Three small gearmotors lie in open pockets across a prosthetic hand's palm, each with a bronze bearing block at the far end of its spool, and one part must keep all six bodies in. In the hand's frame, with x across, z toward the fingers and y out of the pockets, the gearboxes are centred at (x, z) = (-2.7, 103.3), (2.2, 90.5) and (15.2, 77.3), with tops at y = 4.4, 5.6 and 7.1 mm. The 8 mm wide blocks are at x = -21.5, 21 and 34 on the same lines, with tops at 4.0, 5.5 and 7.0. Each drive rises toward its spool, by 5 degrees in the first and 6 in the other two. The middle finger's tendon crosses over the first two gearboxes, at (x, y) = (-1.6, 5.3) and (-1.4, 6.1), and must run free. Posts for M2 screws end at y = 7.6, at (-7.5, 115.8), (29.5, 88.4) and (-26.5, 93.5). The pockets take most of the tendons' pull, which reaches 124 N when a finger is forced open, but the cords rise as they leave and lift the three blocks with up to 22, 12 and 9 N; a motor's 0.22 N m can lift an edge of its 10 mm wide gearbox with 22 N. The spools, 12.4 mm across, must turn freely. Build rate: 20 hands a year.

Six tops at six heights, under three posts at one height, call for one flat piece with feet of different lengths. Printing gives those at no extra cost, so the clamp is sintered PA12, used as it comes from the powder.

A spider of bars, 6 mm wide and 2.2 mm thick, lies on the posts and links them over the gearboxes and bearing blocks. A full plate would cover the same points with more weight, and hide the tendons when they are threaded.

Under the bars, 4 mm pegs reach down to each gearbox and block. They end along the slant of each drive, 0.25 mm above a gearbox, which has to float to line up with its spool, and 0.1 mm above a block, which should sit still. On the gearboxes they stand 2.5 mm off centre, toward the spool, and so clear the middle finger's tendon by 1.3 mm or more. Over the drive at z = 77.3 almost no peg is left, as its top nearly meets the bars. Where a spool reaches up to a bar, the bar's underside is hollowed to leave 0.3 mm. Three 2.4 mm holes take the screws.

The model, in FreeCAD:

```python
"""Motor clamp. A spider that keeps the three upper gearboxes and their bearing blocks (keepers) in their pockets."""

import math
import FreeCAD as App
import Part
from FreeCAD import Vector

PLAY = 0.3  # round the spools, which turn
FIT = 0.1  # a side, round what is slipped or glued into a printed pocket
FAR = 60  # reach of a cut that runs right through
SCREW_HOLE = 2.4
# drum, way, yaw, opens, flat: it opens toward +y or -y; a flat one lies on its motor's broad side, under a strap of its own
SEATS = {"index": ((-21.5, 0, 103.3), -1, 5, 1, False), "middle": ((-1, 5.5, 63.5), -1, 0, 1, True), "ring": ((21, 1.5, 90.5), 1, 6, 1, False),
         "little": ((34, 3, 77.3), 1, 6, 1, False), "thumb": ((-13.8, -6.3, 60), -1, 0, -1, True)}
MOTOR_W = 12
GEARBOX = 9
MOTOR_FLOAT = 0.25
SPOOL_D = 12.4
CUP = (4.2, 10.3)
CUP_FLOOR = 1
DRUM = (12.9, 15.9)
SPOOL_END = 17.4
KEEPER_W = 8
CLAMP_Y = 7.6
CLAMP_T = 2.2
CLAMP_BAR = 6
CLAMP_PEG = 4
CARRIER_SCREWS = ((-7.5, 115.8), (29.5, 88.4), (-26.5, 93.5), (10, 31.5))  # all but the last hold the clamp too
DRUM_MIDDLE = sum(DRUM) / 2
CUP_END = CUP[1] + CUP_FLOOR


def seat_frame(drum, way, yaw, opens):
    """On a gearbox's face: z along its shaft, x out of its pocket."""
    along, ahead = polar(1, yaw)
    shaft = Vector(way * along, ahead, 0)
    out = Vector(-way * ahead, along, 0) * opens
    return App.Placement(Vector(*drum) - shaft * DRUM_MIDDLE, App.Rotation(out, shaft.cross(out), shaft, "ZXY"))


def polar(radius, angle):
    return radius * math.cos(math.radians(angle)), radius * math.sin(math.radians(angle))


CLAMPED = [seat_frame(drum, way, yaw, opens) for drum, way, yaw, opens, flat in SEATS.values() if not flat]


def block(xs, ys, zs):
    """A box between pairs of x, y and z."""
    return Part.makeBox(xs[1] - xs[0], ys[1] - ys[0], zs[1] - zs[0], Vector(xs[0], ys[0], zs[0]))


def along_z(d, z0, z1):
    return Part.makeCylinder(d / 2, z1 - z0, Vector(0, 0, z0))


def slot(a, b, width):
    """A round-ended strip from a to b, each an x and z."""
    a, b = Vector(a[0], CLAMP_Y, a[1]), Vector(b[0], CLAMP_Y, b[1])
    end = (b - a).normalize() * (width / 2)
    side = end.cross(Vector(0, 1, 0))
    return Part.Face(Part.Wire([
        Part.LineSegment(a + side, b + side).toShape(),
        Part.Arc(b + side, b + end, b - side).toShape(),
        Part.LineSegment(b - side, a - side).toShape(),
        Part.Arc(a - side, a - end, a + side).toShape(),
    ]))


def bars(paths, width):
    """Round-ended strips along paths of points."""
    strips = [slot(a, b, width) for path in paths for a, b in zip(path, path[1:])]
    return strips[0].multiFuse(strips[1:]).removeSplitter()


def along_y(d, at, y0, y1):
    """A post or a hole through the palm's thickness, at x and z."""
    return Part.makeCylinder(d / 2, y1 - y0, Vector(at[0], y0, at[1]), Vector(0, 1, 0))


def over(frame, z):
    """The x and z of a place on a drive's axis."""
    at = frame.multVec(Vector(0, 0, z))
    return at.x, at.z


def clamp_outline():
    top, right, left, _ = CARRIER_SCREWS
    index, ring, little = (over(at, -GEARBOX / 2) for at in CLAMPED)
    index_drum, ring_drum, little_drum = (over(at, DRUM_MIDDLE) for at in CLAMPED)
    return bars(((top, index, ring, little, right), (index, index_drum, left), (ring, ring_drum, right, little_drum)), CLAMP_BAR)


solids = [face.extrude(Vector(0, CLAMP_T, 0)) for face in clamp_outline().Faces]
solids += [along_y(CLAMP_PEG, over(at, z), 0, CLAMP_Y) for at in CLAMPED for z in (-CLAMP_PEG / 2, DRUM_MIDDLE)]
clamp = solids[0].multiFuse(solids[1:]).removeSplitter()

for at in CLAMPED:
    for tool in (
        block((-20, MOTOR_W / 2 + MOTOR_FLOAT), (-8, 8), (-GEARBOX - 2, 2)),
        block((-20, KEEPER_W / 2 + FIT), (-8, 8), (2, SPOOL_END + 2)),
        along_z(SPOOL_D + 2 * PLAY, 0, CUP_END + PLAY),
    ):
        clamp = clamp.cut(tool.transformed(at.toMatrix()))
for at in CARRIER_SCREWS[:-1]:
    clamp = clamp.cut(along_y(SCREW_HOLE, at, 0, FAR))

result = clamp.removeSplitter()
Part.show(result)
```
